The head of a toddler's robot turns 45° each way on this piece, which also leads two wires and their 5.8 by 4.5 mm plug from head to body. Heights run from the gap between the two: the head, split front and rear, offers a 14.1 mm square hole and a floor at +4.2 mm; the body, split likewise, a 16.3 mm round bore above a ceiling at −3.6 mm, which more than 10.3 mm from the axis lies lower, at −4.2 mm 14 mm behind it; between −7.0 and −11.0 mm an acetal click spring presses two noses of 0.8 mm radius from opposite sides, their centres 8.2 mm from the axis when seated, one click every 30°; and two stop faces, 3.8 mm wide, lie in the body's split plane 12.5 mm left and right of the axis, from −4.2 to −6.6 mm, facing rearward. It must bear a 90 N pull and 1 N m against a stop; 100,000 a year.

Both shells close round the post, so flanges can hold it and no fastener is needed. In the head a 23 mm flange rests on the floor above a 14 mm square key. In the body a 20 mm flange sits 0.15 mm under the ceiling. At 90 N it bears on about 105 mm², under 1 MPa.

PA6 is tough and runs well against the acetal noses. Twelve V-notches, about 0.75 mm deep in a 16 mm wheel, seat the noses at the given 8.2 mm.

For the stops, a quarter-circle lug reaches a radius of 14.4 mm at the rear. After 45° either flank lies flat on a stop face. The contact is 3.8 × 2.0 mm, so 1 N m gives 80 N and 11 MPa.

The bore tapers from 10.6 to about 9.9 mm; the plug's diagonal is 7.3 mm. The thinnest wall, under a notch, is about 1.9 mm. The mould parts through the lug, and one slide from below forms the bore and the notches.

The part in build123d (millimetres):

```python
"""Neck post. Origin in the gap between head and torso."""

import math
from build123d import *

DRAFT = 0.6
BEVEL = 0.1  # draft on the faces of a flange that is parted along its axis
PLAY = 0.15  # between the lower flange and the torso's ceiling
EYE_Z = 173.5  # origin of the head
BALL_Z = 115
NECK_Z = 146.3
NECK_RANGE = 45
HEAD_FLOOR = -23  # the pad on which the neck post's flange lies
TORSO_CEILING = 27.7  # the inner face that the neck post bears on
TEETH, WHEEL_D, NOTCH_DEPTH, NOTCH_FLANK = 12, 16, 1, 42
POST_D, POST_BORE, POST_KEY, POST_WHEEL = 16, 10, 14, 4.4
POST_HEAD, POST_FLANGE = (23, 1.8), (20, 2.9)  # diameter and thickness of its flanges in the head and in the torso
POST_LUG_R = 14.4
POST_LUG_DROP = 0.8
POST_UNDER = TORSO_CEILING - PLAY - POST_FLANGE[1]
UP = (Align.CENTER, Align.CENTER, Align.MIN)
CUT = Mode.SUBTRACT


def slope(degrees):
    return math.tan(math.radians(degrees))


def polygon(points):
    """A sketch through corners (a, b), or (a, b, radius) where one is rounded."""
    corners = [p[:2] for p in points]
    area = sum(a[0] * b[1] - a[1] * b[0] for a, b in zip(corners, corners[1:] + corners[:1]))
    with BuildSketch() as sketch:
        Polygon(*(corners if area > 0 else corners[::-1]), align=None)
        for a, b, radius in (p for p in points if len(p) > 2):
            fillet(sketch.vertices().sort_by_distance((a, b, 0))[0], radius)
    return sketch.sketch


def turn(points, plane=Plane.XY, mode=Mode.ADD):
    """Revolves corners (radius, height) about the plane's normal."""
    revolve(Plane(plane.origin, plane.x_dir, -plane.y_dir) * polygon(points), Axis(plane.origin, plane.z_dir), mode=mode)


def post(plane, d, depth, mode=Mode.ADD, draft=DRAFT):
    """A round post or hole from the plane on, which widens by its draft."""
    with Locations(plane):
        Cone(d / 2, d / 2 + depth * slope(draft), depth, align=UP, mode=mode) if draft else Cylinder(d / 2, depth, align=UP, mode=mode)


def vee(apex, flank, depth, radius):
    """A rounded V on the y axis, from its apex on, with its flanks at that angle to the axis."""
    return polygon([(0, apex, radius), (depth * slope(flank), apex + depth), (-depth * slope(flank), apex + depth)])


def key_outline(size, grow=0):
    """A rectangular key or its seat, with draft from the middle of each side."""
    a, b = (size[0] + grow) / 2, (size[1] + grow) / 2
    x, y = a - b * slope(DRAFT), b - a * slope(DRAFT)
    return polygon([(a, 0), (x, y, 0.8), (0, b), (-x, y, 0.8), (-a, 0), (-x, -y, 0.8), (0, -b), (x, -y, 0.8)])


def click_teeth():
    with BuildSketch() as teeth:
        Circle(WHEEL_D / 2)
        with PolarLocations(0, TEETH):
            add(vee(WHEEL_D / 2 - NOTCH_DEPTH, NOTCH_FLANK, 1.5 * NOTCH_DEPTH, 0.5), mode=CUT)
        fillet([v for v in teeth.vertices() if math.hypot(v.X, v.Y) > WHEEL_D / 2 - 0.01], 0.25)
    return teeth.sketch


top, low = HEAD_FLOOR + EYE_Z - NECK_Z, POST_UNDER + BALL_Z - NECK_Z
high, r, head, flange = low + POST_FLANGE[1], POST_D / 2, POST_HEAD[0] / 2, POST_FLANGE[0] / 2
lug = polygon([(r + 1, low + BEVEL), (POST_LUG_R, low + 2 * BEVEL), (POST_LUG_R, high - POST_LUG_DROP), (r + 1, high - POST_LUG_DROP + BEVEL)])
with BuildPart() as neck:
    turn([(0, top - BEVEL), (head, top + BEVEL), (head, top + POST_HEAD[1] - BEVEL), (POST_BORE / 2 + 1, top + POST_HEAD[1]), (0, top + POST_HEAD[1])])
    extrude(key_outline((POST_KEY, POST_KEY)), top + POST_HEAD[1] / 2)
    turn([(0, low), (r + 0.5, low), (flange, low + BEVEL / 2), (flange, high - BEVEL / 2), (r, high), (r, 0), (0, 0)])
    revolve(Plane.XZ.rotated((0, 0, NECK_RANGE)) * lug, Axis.Z, 180 - 2 * NECK_RANGE)  # either flank stops in the torso's seam
    extrude(Plane.XY.offset(low) * click_teeth(), -POST_WHEEL)
    post(Plane.XY.offset(low - POST_WHEEL), POST_BORE + 0.6, top - low + POST_WHEEL + 2 * POST_HEAD[1], CUT, -1.2)

result = neck.part
```
